- Rides at each end of a neck that runs along a slit tube, and parts two strips ahead of it: a sealing belt that dives below and a dust band that rises above.
- Datum: the neck's end face for distance outward, x; the bore's axis for height, h.
- Neck: 4 mm wide in the slit. Above the slit it widens to a flange and a 7 mm rib, with a hole 3 mm across and 7 mm deep at h = 26.
- Slit: 5.5 mm wide at its throat.
- Top of the belt: h = 13.5 at x = 0, rising to 17.2 at x = 22. Underside of the band's backing: h = 29.3 at x = 0, falling to 21.9 at x = 22. The backing is 14.7 mm wide, and a hook hangs 1.1 mm below its underside along each edge, with 13.7 mm free between the two.
- Both strips slide on it at up to 1,000 mm/s, and keep it from leaving the hole.
- 2,400 a year.

The strips themselves draw the shape: a wedge 22 mm long whose upper and lower edges follow them, 0.3 mm clear. It is about 15 mm high at the neck and 4 mm at the nose, where corners of 1.5 mm radius meet the strips softly.

A width of 5.1 mm leaves 0.2 mm each side in the slit's throat. The backing is much wider, so a wing 12 mm across reaches out to x = 12, above the slit. It lies about 0.4 mm below the wedge's upper edge and catches the backing's sides if they sag or tip; the hooks clear it by 0.85 mm each side.

Acetal slides on polyurethane without grease and moulds this curved outline at no extra cost. Hollows from both sides leave a 2 mm web, which keeps most of the thick end from sinking as it cools. Above them, at the root of the peg, it stays solid, about 4 mm high and 5.1 mm wide, and can still sink a little.

A peg 3.1 mm across presses 6 mm deep into the neck's 3 mm hole. No screw is needed, since the strips hold the wedge in place.

CAD program (build123d, mm):

```python
"""Belt separator. A wedge that parts belt and band, which keep it on its peg; x runs along the stroke from the neck's middle, so that the neck's end face lies at x = 28, and y is the height h over the bore's axis."""

import math
from build123d import *

AXIS_Z = 23
GROOVE_Z = 44.5
DRAFT = 1
YOKE_L = 140
NECK_L = 56
PEG_D, PEG_L, PEG_Z = 3, 6, 26
SEPARATOR_W, SEPARATOR_L, WING_W, WING_L = 5.1, 22, 12, 12
ROLLER_D = 8
ROLLER_Z = 53
BELT_TOP_Z = 43.2
BELT_DIP = 6.7
HUMP_RUN, HUMP_R = 56, 85
HUMP = ROLLER_Z + ROLLER_D / 2 - GROOVE_Z
HUMP_FOOT_R = (HUMP_RUN**2 + HUMP**2) / (2 * HUMP) - HUMP_R
DIP_RUN = (YOKE_L - NECK_L) / 2
DIP_R = (DIP_RUN**2 + BELT_DIP**2) / (4 * BELT_DIP)
LOW = (Align.CENTER, Align.CENTER, Align.MIN)
CUT = Mode.SUBTRACT


def rounded(points):
    """A face through corners (a, b) or (a, b, radius)."""
    face = Face(Wire.make_polygon([p[:2] for p in points]))
    face = face if face.normal_at().Z > 0 else Face(Wire.make_polygon([p[:2] for p in points[::-1]]))
    for a, b, *radius in points:
        if radius:
            face = face.fillet_2d(radius[0], [face.vertices().sort_by_distance((a, b, 0))[0]])
    return face


def band_z(y):
    """Underside of the dust band's backing, y along the stroke from the neck's middle."""
    if abs(y) < HUMP_RUN * HUMP_R / (HUMP_R + HUMP_FOOT_R):
        return GROOVE_Z + HUMP - HUMP_R + math.sqrt(HUMP_R**2 - y**2)
    return GROOVE_Z + HUMP_FOOT_R - math.sqrt(HUMP_FOOT_R**2 - max(HUMP_RUN - abs(y), 0) ** 2)


def belt_drop(y):
    """How far the seal belt lies under its seat, y along the stroke from the neck's middle."""
    run = min(max(abs(y) - NECK_L / 2, 0), DIP_RUN)
    if run < DIP_RUN / 2:
        return BELT_DIP - DIP_R + math.sqrt(DIP_R**2 - run**2)
    return DIP_R - math.sqrt(DIP_R**2 - (DIP_RUN - run) ** 2)


root, nose = NECK_L / 2, NECK_L / 2 + SEPARATOR_L
over = lambda y: (y, band_z(y) - AXIS_Z - 0.3)
under = lambda y: (y, BELT_TOP_Z - AXIS_Z - belt_drop(y) + 0.3)
wing = root + WING_L
with BuildPart() as separator:
    with BuildSketch() as side:
        with BuildLine():
            Spline(*[over(root + k * SEPARATOR_L / 4) for k in range(5)])
            Line(over(nose), under(nose))
            ThreePointArc(under(nose), under((root + nose) / 2), under(root))
            Line(under(root), over(root))
        make_face()
        fillet(side.vertices().group_by(Axis.X)[-1], 1.5)
    extrude(amount=SEPARATOR_W / 2, both=True)
    extrude(rounded([(root + 0.3, over(root)[1] - 0.4), (wing, over(wing)[1] - 0.3), (wing, over(wing)[1] - 0.9), (wing - 2, over(wing)[1] - 0.8), (root + 0.3, over(root)[1] - 2.6)]), WING_W / 2, both=True, taper=DRAFT)
    for way in (-1, 1):
        hollow = rounded([(root + 2, under(root)[1] + 2.2, 0.8), (nose - 2, under(nose - 2)[1] + 1.4, 0.8), (nose - 2, over(nose - 2)[1] - 1.4, 0.8), (root + 2, PEG_Z - 2, 0.8)])
        extrude(Pos(0, 0, way * SEPARATOR_W / 2) * hollow, SEPARATOR_W / 2 - 1, dir=(0, 0, -way), mode=CUT)
    with Locations(Plane((root + 0.5, PEG_Z, 0), z_dir=(-1, 0, 0))):
        Cylinder(PEG_D / 2 + 0.05, PEG_L + 0.5, align=LOW)
    chamfer(separator.edges().sort_by(Axis.X)[0], 0.4)

result = separator.part
```
